Between the piston of an air cylinder and the plate that it drives, a rod is needed, 20,000 times a year. The plate's back face is the datum.

- Plate: an M5 bolt on the axis reaches 8.2 mm into the rod and is tightened to 4 N m. The rod must be held meanwhile by a spanner in the 8 mm gap between plate and housing.
- Piston: front face at 52.5 mm, rear face at 62.5 mm, with a 6.00 mm hole that opens at the rear in a 45 degree cone to 9 mm. Nothing may stand out behind it, and no air may leak through.
- Guide: 10.03 mm bore, with a 10 mm U-cup seal that is slid on over the plate end.
- Load: 314 N push and 236 N pull, with 0.094 J to be stopped at each end of the stroke.
- Damp compressed air, with the rod bare to the room.

The rod meets damp air and has a seal sliding on it, so I choose 304 stainless, turned, ground to 9.98 mm and polished. It needs no coat that could wear through. The running part is 52.5 mm long, from plate to piston.

At the piston it steps down to 6.03 mm. Pressed into the 6.00 mm hole, this keeps the air apart, and the shoulder takes the push. The tail is staked into the cone as a head 9 mm wide and 1.5 mm high, flush with the rear. At 236 N the shear stress at its root is 236/(π x 6 x 1.5) = 8 MPa, which leaves room for the jerk at the stop. No thread or locking compound is needed there.

The plate end has an M5 thread 11.5 mm deep. Two flats 9 mm apart take the spanner. They are straight for 6 mm, then run out in a 4 mm radius that ends just inside the 8 mm gap. That radius and a tapered tip lift the seal's lip as it is slid on.

CAD program (CadQuery, mm):

```python
"""Piston rod. The tip lies at z = 0, the rod runs down. Before staking, the spigot is longer by the head's metal."""

import math
import cadquery as cq

STROKE = 30
ROD_D = 10
BODY_L = 37 + STROKE
PLATE_GAP = 8  # retracted; it can pinch a finger, so the host machine guards it
TRAVEL = STROKE + 0.4  # within 30 +1.5/0 however the cylinder's parts scatter and its bumpers give
EDGE = 0.3  # broken edges and lead-ins
RING_T = 1
REAR_RING_DEPTH = 3
M5 = dict(d=5, pitch=0.8, core=4.2)
HEAD_X, HEAD_L = REAR_RING_DEPTH + RING_T, 7.5
BUMPER_PROUD = 1
PISTON_L = 10
PISTON_X = HEAD_X + HEAD_L + BUMPER_PROUD + TRAVEL  # rear face, extended
STAKE_D, STAKE_PRESS, STAKE_HEAD_D = 6, 0.03, 9  # the press keeps the two chambers apart, the staked head carries the pull
STAKE_HEAD_H = (STAKE_HEAD_D - STAKE_D) / 2
PLATE_X = BODY_L + PLATE_GAP + TRAVEL  # back face, extended
ROD_L = PLATE_X - PISTON_X - PISTON_L
ROD_GROUND_D, ROD_TIP = ROD_D - 0.02, 0.4
FLATS_AF = 9
FLATS_L = 6
FLATS_R = 4
ROD_THREAD, ROD_DRILL = 11.5, 14  # depths of the full thread and of the drilled core


def half_section(points):
    """A closed outline of (radius, z) points, to revolve about z."""
    return cq.Workplane("XZ").polyline(points).close()


def tapped(thread, thread_depth, depth):
    """A hole that goes down from z = 0: countersunk mouth, thread at its major diameter, core and drill point."""
    wide, core = thread["d"] / 2, thread["core"] / 2
    points = [
        (0, 0),
        (wide + EDGE, 0),
        (wide, -EDGE),
        (wide, -thread_depth),
        (core, -thread_depth),
        (core, -depth),
        (0, -depth - core / math.tan(math.radians(59))),
    ]
    return half_section(points).revolve(360, (0, 0, 0), (0, 1, 0))


staked = True

r, s, end = ROD_GROUND_D / 2, (STAKE_D + STAKE_PRESS) / 2, -ROD_L - PISTON_L
head = s + STAKE_HEAD_H
spare = STAKE_HEAD_H * ((head**2 + head * s + s**2) / (3 * s**2) - 1)
tail = [(s, end + STAKE_HEAD_H), (head, end), (0, end)] if staked else [(s, end - spare + EDGE), (s - EDGE, end - spare), (0, end - spare)]
section = half_section([(0, 0), (r - ROD_TIP, 0), (r, -2 * ROD_TIP), (r, -ROD_L), (s, -ROD_L), *tail])
hole = tapped(M5, ROD_THREAD, ROD_DRILL)
flats = (
    cq.Workplane("XZ")
    .pushPoints([(-FLATS_AF / 2 - FLATS_R, 0), (FLATS_AF / 2 + FLATS_R, 0)])
    .slot2D(2 * FLATS_L + 2 * FLATS_R, 2 * FLATS_R, 90)
    .extrude(ROD_D, both=True)
)
rod = section.revolve(360, (0, 0, 0), (0, 1, 0)).cut(hole).cut(flats)

result = rod
```
